Datum for this shaft is the front face of the front bearing, with forward positive. It carries a free-swinging pendulum and turns an encoder; friction and play must be as low as we can get them.

Two 608 bearings, bore 8 mm, lie at 0 to -7 and -20 to -27 mm, with a spacer between their inner rings. Behind the rear one come a 2.5 mm shim and a 4 mm high M8 × 1 nut, which clamp the inner rings together. The encoder's disc, bore 6 mm, grips from -38.5 to -45.2 mm.

In front, a fixed plate with an 18 mm hole reaches to 4 mm. The pendulum's hub must turn clear of it. The hub has an 8 mm bore, 13 mm deep, and an M4 set screw 7 mm in from its back face.

When the cart crashes into an end, the pendulum and its added links pull with up to 200 N at 28 mm. Twenty a year.

The load is modest: in a crash, 200 N at 28 mm, which is 31.5 mm from the front bearing's middle, bends the 8 mm shaft with 6,300 / 50.3 = 125 MPa. True running matters more, so bearing seat, thread and encoder tail are turned in one chucking, from stainless 303.

A collar, 11.5 mm across and 7 mm long, is the shoulder for everything. The nut pulls both inner rings and the spacer against its back, and the hub stops on its front, 3 mm clear of the fixed plate. The collar passes the plate's 18 mm hole with room to spare.

The M8 × 1 thread starts 1 mm behind the rear bearing, under the shim, so the nut never reaches the thread's end before it clamps. The tail steps down to 6 mm for the encoder.

The hub's seat is 7.98 mm, a sliding fit, and 12 mm long, so that it doesn't bottom in the bore. A 0.5 mm flat takes the set screw.

The model, in FreeCAD:

```python
"""Pivot shaft. Hub seat, collar, bearing seat, thread M8x1 and encoder tail.

z runs forward; z = 0 lies 2 mm behind the front face of the front bearing.
"""

import FreeCAD as App
import Part
from FreeCAD import Vector

B608 = (8, 22, 7, 12.5, 13.1)
ENCODER_BORE = 6
HOUSING_LIP = 2
RING_D = 11.5
SHAFT_TAIL, CENTRE_D, CENTRE_DEPTH = 9.2, 2.3, 2  # a centre hole of 60 degrees in the tail's end, for the tailstock
PILOT = 2
BEARING_GAP = 13
NUT_ROOM = 5.8
REAR_BEARING = PILOT - 2 * B608[2] - BEARING_GAP
WAVE_GAP = 1.2
PIVOT_SEAT = WAVE_GAP - REAR_BEARING
PIVOT_HOUSING_H = PIVOT_SEAT + HOUSING_LIP + NUT_ROOM
HUB_BACK = 9
HUB_SEAT = 13
HUB_SCREW = 16
SHAFT_FLAT = 0.5


def turned(outline):
    """A solid of revolution about z through (diameter, z) corners."""
    points = [Vector(d / 2, 0, z) for d, z in outline]
    face = Part.Face(Part.makePolygon(points + points[:1]))
    return face.revolve(Vector(0, 0, 0), Vector(0, 0, 1), 360)


FLAT_L = 6.35
SHAFT_THREAD = (1 - PIVOT_HOUSING_H, REAR_BEARING - 1)


def shaft_outline():
    d, tail, nose = B608[0], -PIVOT_HOUSING_H - SHAFT_TAIL, HUB_BACK + HUB_SEAT - 1
    return [(0, tail + CENTRE_DEPTH), (CENTRE_D, tail), (ENCODER_BORE - 1, tail), (ENCODER_BORE, tail + 0.5), (ENCODER_BORE, SHAFT_THREAD[0]),
            (d - 1.4, SHAFT_THREAD[0]), (d, SHAFT_THREAD[0] + 0.7), (d, PILOT),
            (RING_D, PILOT), (RING_D, HUB_BACK), (d - 0.02, HUB_BACK), (d - 0.02, nose - 0.5), (d - 1.02, nose), (0, nose)]


shaft = turned(shaft_outline())
flat = Part.makeBox(2, B608[0], FLAT_L,
                    Vector(B608[0] / 2 - SHAFT_FLAT, -B608[0] / 2, HUB_SCREW - FLAT_L / 2))

result = shaft.cut(flat)
Part.show(result)
```
